- Side plate of a fork carriage that climbs a mast and lifts a stack of empty pallets.
- Datum: the mast leg's axis, and the centre of the lower cross tube with the forks raised.
- Mast leg: 80 mm square tube. Its side face is 20 mm from this plate.
- Track rollers 80 mm in diameter run on the leg's front and back. Their studs are M16 with 20 mm of thread.
- Two 80 mm square cross tubes join it at z = 0 and z = 284.
- Two slide pads, 80 mm long, bear on the leg's side. Each has two M6 bolts 50 mm apart, put in from the cross tubes' side.
- Load for each plate: 1375 N, 660 mm in front of the leg's axis. The lifting force acts 100 mm behind that axis.
- Free height from z = -140 to 1580; any lower, and the plate would hit the side of the roller conveyor when the forks sink by their 250 mm. The pallets stand 160 mm in front of the leg's axis.
- 60 a year.

Load and lifting force are 760 mm apart and tip the carriage forward with 1375 N x 0.76 m = 1045 N m. Rollers 500 mm apart turn this into about 2.1 kN each; at half the distance it would be double. I put them at z = -58 and 442.

The plate is S235, 20 mm thick, to give the roller studs their full thread. An 80 mm roller on an 80 mm leg puts each stud 80 mm from the axis, so the plate needs ears 220 mm wide at both ends. Between them 100 mm is enough: the full moment gives only 31 MPa there. The waist saves weight that the forks would lift every time.

The slide pads go at z = 102 and 387. Their bolts then lie above each cross tube, where a spanner can reach them.

The outline is 570 mm high and laser cut with 15 mm corners. The four stud holes are tapped, and the edges are broken for the fitter's hands.

CAD program (FreeCAD, mm):

```python
"""Fork cheek, drawn lying flat: x from the mast leg's axis, y up from the floor, z = 0 on the face toward the leg.
With the forks raised, the lower cross tube's centre (the brief's z = 0) is at y = 878."""

import FreeCAD as App
import Part
from FreeCAD import Vector

SIDES = (-1, 1)
CLEAR = {6: 6.6}  # ISO 273
EDGE_BREAK = 0.3  # on the cut edges of sheet that hands reach
TUBE_80 = (80, 80, 4)
TRACK_D = 80
STUD_L = 20
RACK_PAD_BOLTS = 50
FORK_WHEEL_Z = (820, 1320)
FORK_WHEEL_Y, FORK_PADS = (TUBE_80[1] + TRACK_D) / 2, (980, 1265)


def through(d, x, y):
    return Part.makeCylinder(d / 2, STUD_L + 2, Vector(x, y, -STUD_L - 1))


low, high = FORK_WHEEL_Z
ear = FORK_WHEEL_Y + 30
half = [(ear, low - 35), (ear, low + 30), (50, low + 110), (50, high - 110), (ear, high - 30), (ear, high + 35)]
outline = [Vector(x, y, -STUD_L) for x, y in half + [(-x, y) for x, y in half[::-1]]]
cheek = Part.Face(Part.makePolygon(outline + outline[:1])).extrude(Vector(0, 0, STUD_L))
cheek = cheek.makeFillet(15, [e for e in cheek.Edges if abs(e.Length - STUD_L) < 0.01])

# Chamfers the cut edges on both faces of the sheet; holes that a head or a bush covers stay square.
cheek = cheek.makeChamfer(EDGE_BREAK, [e for e in cheek.Edges if abs(e.Length - STUD_L) > 0.01])

holes = [through(16, b * FORK_WHEEL_Y, z) for z in FORK_WHEEL_Z for b in SIDES]
holes += [through(CLEAR[6], 0, z + a * RACK_PAD_BOLTS / 2) for z in FORK_PADS for a in SIDES]

result = cheek.cut(holes)
Part.show(result)
```
